- Guides the round cup of a robotic mower's cutter motor up and down, and keeps it from turning; 40,000 a year.
- Heights are in mm above the ground, on the cup's axis.
- Cup: 58 in diameter and 97 long. Its foot travels from 34 to 74.
- Two round lugs, 10 wide, stick out of the cup to radius 35.5. The front one holds the pin by which the cup hangs on a cam, and travels from 125 to 165. The rear one carries leads, travels from 89 to 129 and should touch nothing.
- The cam pushes the front lug sideways with about 3 N. The motor's torque, 0.22 N·m at its peak, can add 7 N there.
- It stands at 81 on a raised ring of the chassis floor, which itself lies at 79, and traps a rubber wiper, 61 to 66 across, inside that ring. Four screw bosses, 7.7 across at their foot, take 3.5 mm thread-forming screws and end at 92, on radius 42, at 30, 150, 235 and 305° (the front is at 270°).
- Room above ends at 174.
- The cup must sink by its own 7 N, with some dust and damp.

A cup that sinks by 7 N must not tilt and jam, so it needs guiding near both ends of the drum. A moulded bore needs draft, and over 89 mm even 0.6° opens it by 0.9 mm a side. One plain taper would guide at the foot only.

So the bore is tight at its foot, with 0.25 mm of play a side, and opens upward. Six strips in it taper the other way. Four are tight at 168 mm. Two shorter ones are tight at 129 mm, for the low settings, where the cup's top is only at 131. These stand at 0 and 180°, so they steady the cup sideways only: fore and aft its top has about 0.8 mm of play at the lowest setting, and it can lean 1.2° that way. The guided length is thus 48 mm at the lowest setting and 87 mm at the highest.

The lean does not jam the cup. Its pin rests on the cam 19 mm ahead of the axis, so at the lowest setting its weight presses top and foot against the bore with 7 × 19 / 50 = 2.7 N each. The cam's 3 N acts at the lug and, at most, again at the bore. With a friction of 0.3 that holds back 0.3 × (2 × 2.7 + 2 × 3) = 3.4 N of the 7 N, and leaves 3.6 N for the wiper, dust and damp. The motor's peak torque adds 0.3 × 2 × 7 = 4.2 N, which can hold the cup up until the load eases, so the height should be set with the motor off.

The front slot starts 10.4 mm wide and takes the cam's push and the motor's torque right at the pin's lug. The rear slot starts 12.4 mm wide, so it stays clear of the leads' lug. Both are open at the top, so the cup drops in.

Glass-filled polypropylene keeps the bore's shape when damp. Four hollow ears fit over the chassis bosses, and the flange presses on the wiper.

The part in FreeCAD (millimetres):

```python
"""Guide drum."""

import math
import FreeCAD as App
import Part
from FreeCAD import Vector


def slope(degrees):
    return math.tan(math.radians(degrees))


def polar(r, degrees, y=0):
    return r * math.cos(math.radians(degrees)), y + r * math.sin(math.radians(degrees))


WALL = 2.5  # of most mouldings
SPINDLE_Y = -103  # the cup's axis in the whole mower; this part has it at 0
CUP_R = 29
DRUM_SCREWS = [polar(42, a, SPINDLE_Y) for a in (30, 150, 235, 305)]
DRUM_Z, DRUM_EAR_Z, GUIDE_Z, DRUM_TOP = 81, 92, 168, 170  # the guide reaches above the follower pin at every setting
GUIDES = [*((a, GUIDE_Z) for a in range(45, 360, 90)), (0, 129), (180, 129)]  # angle and top of each strip; the short ones steady the low settings
LARGE = (2.8, 7.4, 4)
PILOT, BOSS, CLEAR = range(3)


def rect(x0, x1, y0, y1, z):
    return Part.makePolygon([Vector(x0, y0, z), Vector(x1, y0, z), Vector(x1, y1, z), Vector(x0, y1, z), Vector(x0, y0, z)])


def pad(x0, x1, y0, y1, z0, z1, draft=1.0):
    """A rectangular block that narrows by its draft from z0 to z1."""
    d = abs(z1 - z0) * slope(draft)
    return Part.makeLoft([rect(x0, x1, y0, y1, z0), rect(x0 + d, x1 - d, y0 + d, y1 - d, z1)], True, True)


def peg(at, d, z0, z1, draft=1.0):
    """A round boss or hole that narrows by its draft from z0 to z1."""
    base, up, height = Vector(at[0], at[1], z0), Vector(0, 0, math.copysign(1, z1 - z0)), abs(z1 - z0)
    if not draft:
        return Part.makeCylinder(d / 2, height, base, up)
    return Part.makeCone(d / 2, d / 2 - height * slope(draft), height, base, up)


def rib(a, b, z0, z1, thick=1.6, draft=0.6):
    """A rib from a to b, of that thickness at its root z0."""
    x, y = b[0] - a[0], b[1] - a[1]
    shape = pad(0, math.hypot(x, y), -thick / 2, thick / 2, z0, z1, draft)
    shape.rotate(Vector(0, 0, 0), Vector(0, 0, 1), math.degrees(math.atan2(y, x)))
    shape.translate(Vector(a[0], a[1], 0))
    return shape


LUG_D = 10
LUG_END = 35.5


def guide_strip(angle, top):
    half = 4 + (top - DRUM_Z) * slope(3)
    strip = pad(16, 40, -half, half, DRUM_Z, top, 3).common(peg((0, 0), 2 * CUP_R + 3.5, DRUM_Z, top, 0))
    return strip.rotated(Vector(0, 0, 0), Vector(0, 0, 1), angle)


bore, flange = CUP_R + 0.25, DRUM_Z + WALL
ears = [(x, y - SPINDLE_Y) for x, y in DRUM_SCREWS]

drum = peg((0, 0), 2 * bore + 8.4, DRUM_Z, DRUM_TOP, 0.6).fuse(peg((0, 0), 2 * LUG_END + 3, DRUM_Z, flange)).removeSplitter()
drum = drum.multiFuse(
    [peg(at, 13, DRUM_Z, DRUM_EAR_Z + WALL) for at in ears]
    + [rib((0.72 * x, 0.72 * y), (0.9 * x, 0.9 * y), flange, DRUM_EAR_Z + WALL, 2.2) for x, y in ears]
).removeSplitter()
drum = drum.cut(peg((0, 0), 2 * bore, DRUM_Z, DRUM_TOP, -0.6))

# The front slot takes the cam's side push at the pin's own lug; the leads' lug stays clear in the rear one
for play, span in ((0.2, (-40, -20)), (1.2, (20, 40))):
    drum = drum.cut(pad(-LUG_D / 2 - play, LUG_D / 2 + play, *span, flange, DRUM_TOP, -0.6))

for at in ears:
    drum = drum.cut(peg(at, LARGE[BOSS] + 0.7, DRUM_Z, DRUM_EAR_Z))
    drum = drum.cut(peg(at, LARGE[CLEAR], DRUM_EAR_Z, DRUM_EAR_Z + WALL, 0))
drum = drum.removeSplitter()

# In six strips the bore is drafted the other way, so that it guides the cup high up as well as at its foot
strips = [guide_strip(a, top) for a, top in GUIDES]
drum = drum.multiFuse(strips).removeSplitter()
for strip, (_, top) in zip(strips, GUIDES):
    drum = drum.cut(strip.common(peg((0, 0), 2 * bore, top, DRUM_Z, -0.6)))
drum = drum.cut(Part.makeCone(bore, bore + 1.6, DRUM_TOP - GUIDE_Z, Vector(0, 0, GUIDE_Z)))

result = drum.removeSplitter()
Part.show(result)
```
